In a small gearbox a fixed steel pin carries two gears. This part holds the pin's lower end in a thin aluminium deck, and the lower gear runs on top of it. Datum: the deck's upper face.

- Deck: 1.6 mm thick, with a 3.5 mm through hole countersunk to 4.1 mm at the top. Nothing may stand out below the deck.
- Pin: 2 mm, hardened and ground. Its end, with a 0.2 mm chamfer, lies 1.5 mm below the datum, and it must neither turn nor lift.
- Gear: its underside runs 0.3 mm above the datum, at up to 8,060 rpm, greased.
- Side load from the pin: about 225 N at stall.
- 5,000 a year.

The part must grip a hard pin, sit tight in soft aluminium and serve as a thrust face for a fast gear. Phosphor bronze does all three, and every surface is round, so it is turned.

The bore is 1.99 mm, which grips the 2 mm pin by 0.01 mm. The body is 3.52 mm, 0.02 mm over its hole. It is 1.5 mm long and so ends 0.1 mm inside the deck, flush with the pin. The pin's chamfer and the bore's 0.1 mm countersink leave 1.5 mm of contact, so at 225 N the pin presses on the bore with about 225/(2 × 1.5) = 75 MPa.

A 0.3 mm flange sets the gear's height. It is 4.5 mm across because the hole's countersink takes the first 4.1 mm; the rest bears on flat deck. A 0.15 mm chamfer at the lower end starts the press.

The part in build123d (millimetres):

```python
"""Pin bush."""

from collections import namedtuple
from build123d import *

EDGE_BREAK = 0.15
FINE_BREAK = 0.1
PRESS = 0.02
PIN_FIT = 0.01
MIDDLE_PIN_D = 2
Bush = namedtuple("Bush", "bore length flange_d")
BUSH_D, BUSH_FLANGE_T = 3.5, 0.3
PIN_BUSH = Bush(MIDDLE_PIN_D - PIN_FIT, 1.5, 4.5)
BASE = (Align.CENTER, Align.CENTER, Align.MIN)


def level(z):
    return Plane.XY.offset(z)


sizes = PIN_BUSH

with BuildPart(mode=Mode.PRIVATE) as bush:
    Cylinder(sizes.flange_d / 2, BUSH_FLANGE_T, align=BASE)
    with Locations((0, 0, -sizes.length)):
        Cylinder((BUSH_D + PRESS) / 2, sizes.length, align=BASE)
    chamfer(bush.edges().sort_by(Axis.Z)[0], EDGE_BREAK)
    with Locations(level(BUSH_FLANGE_T)):
        CounterSinkHole(sizes.bore / 2, sizes.bore / 2 + FINE_BREAK, BUSH_FLANGE_T + sizes.length, 90)

result = bush.part
```
